Design the leading blade of a scrubber's squeegee. Water must pass under it into the suction gap, where the rear blade holds it back; air has to follow at speed, or the water stays on the floor.

The blade hangs on the front of a curved flange: 2,200 radius, 940 wide across the chord, reaching from 22 to 72 above the floor. A plate at 72 closes the top and overhangs the flange. Four M6 threads sit in the flange, 130 and 385 from the middle along the curve, 48 above the floor, and a strap clamps the blade from the front. In use the whole beam sinks by 2. The suction outlet has a 34 mm bore.

Speed is 1.35 m/s, forward only, on smooth wet floors with detergent and grit. It is a wearing part: 400 a year for new machines, and spares besides.

Rubber that is dragged over grit must be tough and supple, so I use natural gum rubber, 5 mm thick. It is a flat strip with holes: a steel-rule die cuts it in one stroke, and the die is cheap enough for this volume. It stays flat until it is fitted: the strap and its screws bend it to the flange, which strains the rubber by only 2.5 / 2,200 = 0.1%.

It stands from the floor to 71, 1 below the plate. The flange ends 22 up, so only the lowest 22 mm bend when the beam sinks and the floor drags the lip back.

Water and air enter through nine slots in the lower edge, 100 apart, each 8 wide and 12 high. With the beam sunk by 2 they still open about 9 × 8 × 10 = 720 mm², against the outlet's 908 mm². The air is therefore about a quarter faster at the floor than in the outlet. Between the slots the lip still touches the floor and carries the blade.

Four 6.6 mm holes take the clamping screws.

The part in build123d (millimetres):

```python
"""Front blade."""

import math
from build123d import *

def sin(a):
    return math.sin(math.radians(a))


def cos(a):
    return math.cos(math.radians(a))


UP = (0, 0, 1)
squeegee_x = 470
squeegee_z = 72
lip_y = 338
lip_r = 2200
CLEARANCE = {3: 3.4, 4: 4.5, 5: 5.5, 6: 6.6, 8: 9, 10: 11}


def outline(points, inset=0.0):
    """A face through corners (u, v) or (u, v, radius), drawn inward by inset."""
    spots, radii = [Vector(*p[:2]) for p in points], [p[2] if len(p) > 2 else 0 for p in points]
    if sum(a.cross(b).Z for a, b in zip(spots, spots[1:] + spots[:1])) < 0:
        spots, radii = spots[::-1], radii[::-1]
    corners = []
    for before, at, after, r in zip(spots[-1:] + spots[:-1], spots, spots[1:] + spots[:1], radii):
        a, b = (at - before).normalized(), (after - at).normalized()
        turn = math.atan2(a.cross(b).Z, a.dot(b))
        inward = Vector(-a.Y - b.Y, a.X + b.X).normalized()
        at = at + inward * (inset / math.cos(turn / 2))
        r = r and r - math.copysign(1, turn) * inset
        reach = r * abs(math.tan(turn / 2))
        corners.append((at - a * reach, at + inward * math.copysign(r / math.cos(turn / 2) - r, turn), at + b * reach))
    edges = []
    for (start, middle, end), following in zip(corners, corners[1:] + corners[:1]):
        if (end - start).length > 1e-6:
            edges.append(Edge.make_three_point_arc(start, middle, end))
        if (following[0] - end).length > 1e-6:
            edges.append(Edge.make_line(end, following[0]))
    return Face(Wire(edges))


def box(u0, u1, v0, v1, r=0):
    return [(u0, v0, r), (u1, v0, r), (u1, v1, r), (u0, v1, r)]


def prism(view, points, start, end, mode=Mode.ADD):
    """Extrudes an outline seen along "x" (y, z), "y" (x, z), "z" (x, y) or on a plane, from start to end."""
    plane = {"x": Plane.YZ, "y": Plane.XZ, "z": Plane.XY}[view] if isinstance(view, str) else view
    if view == "y":
        start, end = -start, -end
    face = outline(points) if isinstance(points, list) else points
    return extrude(plane.offset(start) * face, amount=end - start, dir=plane.z_dir, mode=mode)


def spot(at, out):
    """A place whose z points out of the work, as a screw's does."""
    return Location(Plane(origin=at, z_dir=out))


def bore(places, d, depth, above=0.0, mode=Mode.SUBTRACT):
    """Round holes (or, added, round pins) that go down from each place."""
    add([Solid.make_cylinder(d / 2, depth + above).moved(place * Pos(0, 0, -depth)) for place in places], mode=mode)


def clear(places, d, grip, series=CLEARANCE):
    """Clearance holes for M d screws through what they clamp."""
    bore(places, series[d], 0.5, grip + 0.5)


def on_curve(y, radius, along, z, way):
    """A place on the squeegee's front (way -1) or rear (way 1) flange, so far along it from its middle."""
    angle = math.degrees(along / radius)
    return spot((radius * sin(angle), y - radius * (1 - cos(angle)), z), (way * sin(angle), way * cos(angle), 0))


lip_screws = [on_curve(lip_y, lip_r, along, 48, -1) for along in (-385, -130, 130, 385)]


def curved(y, radius, out, thickness, z0, z1):
    """A strip on the curve that has this radius where it crosses the middle at y; it lies from out to out + thickness behind it."""
    half, r = math.degrees(math.asin(squeegee_x / radius)), radius + out
    section = Plane.YZ * outline(box(r, r + thickness, z0, z1))
    add(Solid.revolve(section, 2 * half, Axis.Z).moved(Pos(0, y - radius, 0) * Rot(0, 0, -half)))


with BuildPart() as part:
    curved(lip_y, lip_r, -5, 5, 0, squeegee_z - 1)
    clear(lip_screws, 6, 5)
    for along in range(-400, 401, 100):
        prism(Plane(on_curve(lip_y, lip_r, along, 0, -1).position, z_dir=UP).rotated((0, 0, -math.degrees(along / lip_r))), box(-4, 4, -8, 3), 0, 12, Mode.SUBTRACT)

result = part.part
```
